An air cylinder, its valve and a terminal box stick out of the right end of a tool magazine's hood and need a wrap-round cover against coolant and chips. From the lower rear corner of the opening in the hood's end, which is 140 mm deep and 204 mm high, the cylinder reaches 172 mm to the right, is 47 mm square and has its axis 33.5 mm up and 40 mm forward; the valve reaches 166 mm to the right at a height of 90 to 108 mm, and the terminal box 118 mm, with its top at 199.5 mm. Separate panels close front and rear, the cover comes off forward together with the hood, it carries only itself, and 300 are made each year.

What the cover must hold sets its section. The cylinder is the longest item, so the cover reaches 176 mm out and its inner face clears the cylinder's end by 2.5 mm. The floor lies 8.5 mm under the cylinder, and the roof 3 mm above the terminal box.

Floor, end, slope and roof are one strip of 304 sheet, 1.5 mm thick, laser-cut and folded three times. The top therefore has no seam of its own for coolant to enter, and the steel needs no paint. Front and rear stay open for their panels; with the rear open, the cover can be drawn forward past the cylinder and valve.

The upper outer corner is cut off by a slope, 52 mm wide and 58 mm high. It still passes the corner of the terminal box by at least 6 mm.

On the hood's side the strip runs 1.5 mm further, through the thickness of the end panel, so that the two can be welded round the opening.

The part in build123d (millimetres):

```python
"""Side cover."""

from build123d import *

SHEET = 1.5
BEND_R = 2  # inside every fold
SIDE_L, SIDE_D, SIDE_H = 176, 140, 204
SIDE_CUT_L, SIDE_CUT_H = 52, 58  # sloping corner
FRONT = (0, -1, 0)


def folded(plane, thickness, *corners):
    """Section of a sheet folded anticlockwise through its outer corners."""
    with BuildSketch(plane) as section:
        with BuildLine():
            FilletPolyline(*corners, radius=BEND_R + thickness)
            offset(amount=thickness, side=Side.LEFT)
        make_face()
    return section.sketch


SIDE_FOLDS = [(SIDE_L, 0), (SIDE_L, SIDE_H - SIDE_CUT_H), (SIDE_L - SIDE_CUT_L, SIDE_H)]

with BuildPart() as cover:
    extrude(folded(Plane.XZ, SHEET, (-SHEET, 0), *SIDE_FOLDS, (-SHEET, SIDE_H)), SIDE_D, dir=FRONT)

result = cover.part
```
